- Holds a faucet's swinging spout in the body and gives its bearings and seals their bore.
- Datum: the top of the body's pedestal, height up. The pedestal is tapped M24 × 1, 12 mm deep, with a 24.5 mm seal recess 2.1 mm deep. Below the thread there is room 22 mm across.
- Two bushes, 17.9 mm outside and 6 mm long, have their outer ends at +9.5 and −18.5 mm. Each has a straight rim there, 19.2 mm across and 0.8 mm long, from which a cone at 30° to the axis narrows to the 17.9 mm.
- Two O-rings between them, of 2 mm cord on a 14.6 mm floor, enter from above and need 10 to 20% squeeze.
- The 19 mm spout tube rises from +11 mm.
- Each bush pushes sideways with 920 N.
- Water at 60 °C; visible on top.
- 20,000 a year.

Both bushes and both O-rings should share one bore, so the nut reaches well down into the body. It is turned from 28 mm hexagon bar in CW617N, polished and chromed.

The bore is 18 mm. It leaves 1.7 mm for the 2 mm cord, a 15% squeeze. Each end opens in a 30° cone to 19.4 mm. The upper cone carries the spout's weight and leads the O-rings in; the lower one holds it down, with 0.3 mm of end play.

Outside, the M24 × 1 thread ends 9.5 mm down, and a 21 mm tail goes on to the lower bush. Above the thread, a 22 mm neck takes a 22 × 1.5 O-ring. The hexagon is 7.5 mm high. A dome rises from it to 13 mm and hides the tube's joint.

The model, in CadQuery:

```python
"""Swivel nut."""

from math import cos, radians, tan
import cadquery as cq

edge = 0.5
play = 0.1
pedestal_z = 19.5
swivel_af, swivel_hex_h, swivel_bevel, swivel_h, swivel_top_d, swivel_dome_r = 28, 7.5, 1, 13, 20.5, 6.2
swivel_thread = 24
swivel_length = 9.5
swivel_neck_d = 22
swivel_neck = 2.1
swivel_tail_d = 21
swivel_bore = 18
swivel_mouth_d = 19.4
cone_angle = 30
bush_head_d = 19.2
bush_rim = 0.8
upper_bush_z = 29
lower_bush_z = 1
end_play = 0.3


def corners(af):
    return af / cos(radians(30))


def hexagon(af):
    """Hexagon bar."""
    return cq.Workplane("XY").polygon(6, corners(af)).extrude(50, both=True)


def cone_drop(d):
    """How far a swivel cone has come in from the back of its bush, where it is d across."""
    return bush_rim + (bush_head_d - d) / 2 / tan(radians(cone_angle))


face, tips = swivel_af - 2 * play, corners(swivel_af)
upper, lower = upper_bush_z - pedestal_z, lower_bush_z + end_play - pedestal_z
end = lower + cone_drop(swivel_mouth_d)
nut = (
    cq.Workplane("XZ")
    .moveTo(swivel_mouth_d / 2, end)
    .lineTo(swivel_tail_d / 2, end)
    .lineTo(swivel_tail_d / 2, -swivel_length - 1)
    .lineTo(swivel_thread / 2, edge - swivel_length)
    .lineTo(swivel_thread / 2, -swivel_neck)
    .lineTo(swivel_neck_d / 2, -swivel_neck)
    .lineTo(swivel_neck_d / 2, 0)
    .lineTo(face / 2, 0)
    .lineTo(tips / 2, swivel_bevel)
    .lineTo(tips / 2, swivel_hex_h - swivel_bevel)
    .lineTo(face / 2, swivel_hex_h)
    .radiusArc((swivel_top_d / 2, swivel_h), -swivel_dome_r)
    .lineTo(swivel_mouth_d / 2, swivel_h)
    .lineTo(swivel_mouth_d / 2, upper - cone_drop(swivel_mouth_d))
    .lineTo(swivel_bore / 2, upper - cone_drop(swivel_bore))
    .lineTo(swivel_bore / 2, lower + cone_drop(swivel_bore))
    .close()
    .revolve(360, (0, 0, 0), (0, 1, 0))
    .intersect(hexagon(swivel_af))
)

result = nut
```
